We need the driving member on a motor shaft that turns at up to 10,080 rpm in both directions. It must move a 21-tooth wheel on by one tooth a turn and resist being driven back.

Distances run from the motor's front face. The shaft is 2 mm thick and ends at 8.6 mm; a knurl with ridges up to 2.15 mm across lies between 3.6 and 7.6 mm. The motor's bearing boss, 6.2 mm across, stands out to 1.6 mm and must not be touched. The wheel is acetal, with module 0.5, a 20° pressure angle and right-handed teeth at 5.2°. Its axis crosses 8 mm from the shaft's, at 11.8 mm. A marker drum with a bore of 4.3 mm, flattened by 0.3 mm on one side, has to sit on this part between 2.4 and 5.4 mm and turn with it.

The worst thrust is 4.4 N. The teeth are greased. Yearly need: 20,000.

One tooth a turn means a single-start worm. The wheel's pitch diameter is 10.5 mm, so the 8 mm centres leave 5.5 mm for the worm, and its lead angle comes to 5.2°. That is shallow enough to resist driving back, helped by friction in the motor.

I injection mould it in nylon, PA6, which runs well against an acetal wheel.

The bore is 1.95 mm, so it presses on the shaft and the knurl cuts in to carry torque. It ends in a step 6.5 mm deep. The shaft's end stops there, which leaves 0.5 mm to the motor's boss without measuring. Beyond the step a 1.2 mm hole lets the air out.

The thread runs from 5.4 to 14.5 mm, past the contact on both sides of 11.8 mm. In front of it a plain hub, 4.2 mm across with a flat, carries the marker drum, and the thread's larger diameter is the drum's stop. The drum's bore is 0.1 mm wider than the hub, so glue holds it against that stop and off the motor.

The part in CadQuery (millimetres):

```python
"""Worm, along z from its hub's end, which lies 2.1 mm in front of the motor's front face."""

import math
import cadquery as cq

DEEP_DRAFT = 0.6
PLAY = 0.2  # here the lead-in chamfer of the shaft's bore
LEAD_IN = 0.3
MODULE = 0.5
PRESSURE_ANGLE = 20
WORM_PITCH_D, WORM_THINNING = 5.5, 0.03  # lead angle 5.2 degrees: the load cannot turn it
WORM_LEAD = math.pi * MODULE
WORM_PRESS = 0.05
MOTOR_SHAFT_D = 2
MOTOR_SHAFT_OUT = 8.6
WORM_FROM, WORM_HUB_L, WORM_HUB_D, WORM_L = 2.1, 3.3, 4.2, 12.4  # hub
WORM_SEAT_L, WORM_VENT_D = MOTOR_SHAFT_OUT - WORM_FROM, 1.2  # the shaft's end stops on the step between them
WORM_FLAT = 0.3


def bore(d, depth, mouth=LEAD_IN):
    """A hole with a lead-in chamfer, to be subtracted."""
    return (
        cq.Workplane("XZ")
        .polyline([(0, 0), (d / 2 + mouth, 0), (d / 2, mouth), (d / 2, depth), (0, depth)])
        .close()
        .revolve(360, (0, 0, 0), (0, 1, 0))
    )


root, tip = WORM_PITCH_D / 2 - 1.25 * MODULE, WORM_PITCH_D / 2 + MODULE

def gap(r):
    return (WORM_LEAD / 2 + WORM_THINNING) / 2 + (r - WORM_PITCH_D / 2) * math.tan(math.radians(PRESSURE_ANGLE))

turn = (
    cq.Workplane("XZ")
    .polyline([(root, -gap(root)), (tip + 0.1, -gap(tip + 0.1)), (tip + 0.1, gap(tip + 0.1)), (root, gap(root))])
    .close()
    .sweep(cq.Wire.makeHelix(WORM_LEAD, WORM_LEAD, WORM_PITCH_D / 2), isFrenet=True, clean=False)
)

worm = (
    cq.Workplane("XY", origin=(0, 0, WORM_HUB_L))
    .circle(tip)
    .extrude(WORM_L - WORM_HUB_L)
    .edges("%CIRCLE")
    .chamfer(2 * LEAD_IN)
    .rotate((0, 0, 0), (0, 0, 1), 45)
)
for k in range(int(WORM_HUB_L / WORM_LEAD) - 1, int(WORM_L / WORM_LEAD) + 2):
    worm = worm.cut(turn.translate((0, 0, k * WORM_LEAD)), clean=False)

hub = (
    cq.Workplane("XY")
    .circle(WORM_HUB_D / 2)
    .extrude(WORM_HUB_L)
    .faces("<Z")
    .edges()
    .chamfer(LEAD_IN)
)
flat = cq.Workplane("XY", origin=(WORM_HUB_D / 2 - WORM_FLAT, 0, 0)).box(
    WORM_HUB_D, WORM_HUB_D, WORM_HUB_L, centered=(False, True, False)
)
vent = (
    cq.Workplane("XY", origin=(0, 0, WORM_SEAT_L))
    .circle(WORM_VENT_D / 2)
    .extrude(WORM_L - WORM_SEAT_L, taper=DEEP_DRAFT)
)

result = (
    worm.union(hub.cut(flat), clean=False)
    .cut(bore(MOTOR_SHAFT_D - WORM_PRESS, WORM_SEAT_L, PLAY), clean=False)
    .cut(vent, clean=False)
)
```
